A rubber hose of 4 mm bore has to be joined to the vacuum chamber of an actuator under a car's bonnet, where this connector must hold 80 kPa of vacuum without leaking and pass air through at least 2.2 mm of clear bore. It mounts in a 4 mm hole through 1 mm steel sheet, on a flat 13 mm across at the bottom of a recess 5 mm deep that widens to about 24 mm, and the hose may be tugged sideways with 60 N about 9 mm above that flat. The surroundings reach 125 °C with salt spray, and 200,000 are needed a year.

Steel brazed to steel gives a joint that neither leaks nor works loose. The nipple is cold headed from C10C, necked by rolling, drilled through at 2.5 mm, and plated together with the sheet after copper brazing.

A 3.95 mm spigot leaves 0.025 mm all round in the hole, a gap that copper fills. The 8 mm shoulder stands on the flat, so the nipple stays upright in the furnace.

The stem is 5 mm across and 12 mm tall, which brings the hose's grip out of the recess. Behind the barb a 4.2 mm neck gives the hose an edge to hold on, and the tip tapers to 3.95 mm so that a 4 mm hose starts easily. The tug bends the stem just above the shoulder with 60 × 7.5 = 450 N mm, about 39 MPa.

The model, in FreeCAD:

```python
"""Hose nipple."""

import FreeCAD as App
import Part
from FreeCAD import Vector

NIPPLE_D, NIPPLE_BORE, NIPPLE_L = 5, 2.5, 12
BARB_L, NECK_D, NECK_L, SHOULDER_D, SHOULDER_L = 3, 4.2, 2.4, 8, 1.5
SPIGOT_D = 3.95
SPIGOT_L = 2.5
NIPPLE = [(0, -SPIGOT_L), (SPIGOT_D / 2, -SPIGOT_L), (SPIGOT_D / 2, 0), (SHOULDER_D / 2, 0), (SHOULDER_D / 2, SHOULDER_L),
          (NIPPLE_D / 2, SHOULDER_L),
          # the neck behind the barb
          (NIPPLE_D / 2, NIPPLE_L - BARB_L - NECK_L), (NECK_D / 2, NIPPLE_L - BARB_L - NECK_L),
          (NECK_D / 2, NIPPLE_L - BARB_L), (NIPPLE_D / 2, NIPPLE_L - BARB_L),
          (NIPPLE_D / 2, NIPPLE_L - BARB_L + 1), (SPIGOT_D / 2, NIPPLE_L), (0, NIPPLE_L)]

profile = Part.Face(Part.makePolygon([Vector(r, 0, z) for r, z in NIPPLE + NIPPLE[:1]]))
nipple = profile.revolve(Vector(0, 0, 0), Vector(0, 0, 1), 360)
bore = Part.makeCylinder(NIPPLE_BORE / 2, SPIGOT_L + NIPPLE_L + 2, Vector(0, 0, -SPIGOT_L - 1))
nipple = nipple.cut(bore)

result = nipple
Part.show(result)
```
